The second rod of a double-rod air cylinder clamps the piston onto the first rod and leads out through the far end. From its outer end, the piston's web bears against it at 49.5 mm, inside a 20 mm recess. There the first rod enters it: a 13.96 mm spigot for 3 mm, a neck to 5.5 mm, then an M12 x 1.25 stud whose tip reaches 19 mm in. The outer end takes an M10 x 1.5 screw, 15 mm deep, and a 17 mm spanner for the joint's 30 N m. A rod seal, 19.4 mm at its free lip, and a bushing of 20 mm H7 run on the rod, and under pressure the seal wipes as close as 9.6 mm to the outer end, or 9.2 mm at the limits of the snap rings and their grooves in the body. Air at up to 1.5 MPa surrounds the inner end and must not escape through the rod. Make 6,000 a year.

Two tapped holes lie end to end in a rod only 49.5 mm long, and air must not pass between them. The M10 hole is drilled 20 mm deep and the joint's hole 23 mm. With their drill points that leaves about 3 mm of solid steel, which closes the rod.

The inner end starts with a 14 mm socket, 4 mm deep, that takes the spigot and centres the two rods. The wall round it is 3.0 mm, and its end face, with both edges broken, is 116 mm²: 30 N m clamps with about 12,500 N, so 12,500 / 116 = 108 MPa, an easy load for C45. The M12 thread runs on to 21 mm, past the stud's tip.

Outside, the rod is turned from bright bar, ground to 19.92 mm, hard chromed to 20 f8 and polished for the seal. An 18 mm nose with a 30° taper opens the seal's lip. The flats run out at 8.8 mm, short of where the seal wipes.

CAD program (build123d, mm):

```python
"""Rod B."""

import math
from build123d import *

STROKE = 25
ROD_D = 20
RING_DEPTH = 5.5  # from the body's end face to where a snap ring bears on the collar, which holds the seal and the bushing
LEAD_IN = 30  # degrees, wherever a seal is pushed in or on
LEAD_IN_SLOPE = 2 * math.tan(math.radians(LEAD_IN))  # on the diameter
TAP_LEAD = 2.5  # a bottoming tap's tip runs so far ahead of the full thread
COLLAR_L = 9
EDGE = 0.3  # broken edges
CHAMFER = 0.5  # lead-ins
COLLAR_DEPTH = RING_DEPTH + COLLAR_L
RECESS_B = 2
ROD_OUT = 8  # beyond the body, when drawn in
ROD_CHROME = 0.02
ROD_GROUND_D = ROD_D - 0.04 - 2 * ROD_CHROME  # 20 f8 and Ra 0.2 once it is plated and polished
ROD_END_D = 18
ROD_TAPER_L = (ROD_GROUND_D - ROD_END_D) / LEAD_IN_SLOPE
FLATS = 17  # for a 17 mm spanner
FLAT_L = 7.3  # under pressure the run-out stops 0.8 short of the wiping edge, 0.4 at the limits of rings and grooves
END_THREAD = 10  # M10 x 1.5, ISO 261, for the load
END_PITCH = 1.5
END_THREAD_L = 15 + TAP_LEAD
END_DRILL_L = 20
END_CSK = 10.6
DRILL_POINT = 140
ROD_B_L = ROD_OUT + COLLAR_DEPTH + STROKE + RECESS_B
SPIGOT_D = 14
SOCKET_L = 4
JOINT_THREAD = 12  # M12 x 1.25
JOINT_DRILL = 10.8
JOINT_THREAD_L = 21
JOINT_DRILL_L = 23


def half_section(*corners):
    """A face to revolve about z, from (diameter, z) corners."""
    with BuildSketch(Plane.XZ, mode=Mode.PRIVATE) as section:
        with BuildLine():
            Polyline(*[(d / 2, z) for d, z in corners], close=True)
        make_face()
    return section.sketch


def tapped_hole(mouth, thread, thread_l, drill, drill_l):
    """The half section of a countersunk, blind tapped hole that runs from z = 0 along +z."""
    cone = drill / 2 / math.tan(math.radians(DRILL_POINT / 2))
    return half_section((0, 0), (mouth, 0), (thread, (mouth - thread) / 2), (thread, thread_l), (drill, thread_l), (drill, drill_l), (0, drill_l + cone))


def rod_blank(length):
    """What both rods share: the ground shank, and the outer end with its lead-in, flats and thread."""
    run_out = (ROD_D - FLATS) / 2
    with BuildPart(mode=Mode.PRIVATE) as rod:
        revolve(half_section((0, 0), (ROD_END_D, 0), (ROD_GROUND_D, ROD_TAPER_L), (ROD_GROUND_D, length - EDGE), (ROD_GROUND_D - 2 * EDGE, length), (0, length)), Axis.Z)
        revolve(tapped_hole(END_CSK, END_THREAD, END_THREAD_L, END_THREAD - END_PITCH, END_DRILL_L), Axis.Z, mode=Mode.SUBTRACT)
        with BuildSketch(Plane.YZ):
            Polygon((FLATS / 2, 0), (ROD_D / 2, 0), (ROD_D / 2, FLAT_L + run_out), (FLATS / 2, FLAT_L), align=None)
            mirror(about=Plane.YZ)
        extrude(amount=ROD_D / 2, both=True, mode=Mode.SUBTRACT)
    return rod.part


socket = revolve(half_section((0, 0), (SPIGOT_D + 2 * CHAMFER, 0), (SPIGOT_D, CHAMFER), (SPIGOT_D, SOCKET_L), (0, SOCKET_L)), Axis.Z)
thread = revolve(tapped_hole(SPIGOT_D, JOINT_THREAD, JOINT_THREAD_L, JOINT_DRILL, JOINT_DRILL_L), Axis.Z)
blank = rod_blank(ROD_B_L)
with BuildPart() as rod:
    add(blank)
    with Locations(Location((0, 0, ROD_B_L), (180, 0, 0))):
        add([socket, thread], mode=Mode.SUBTRACT)

result = rod.part
```
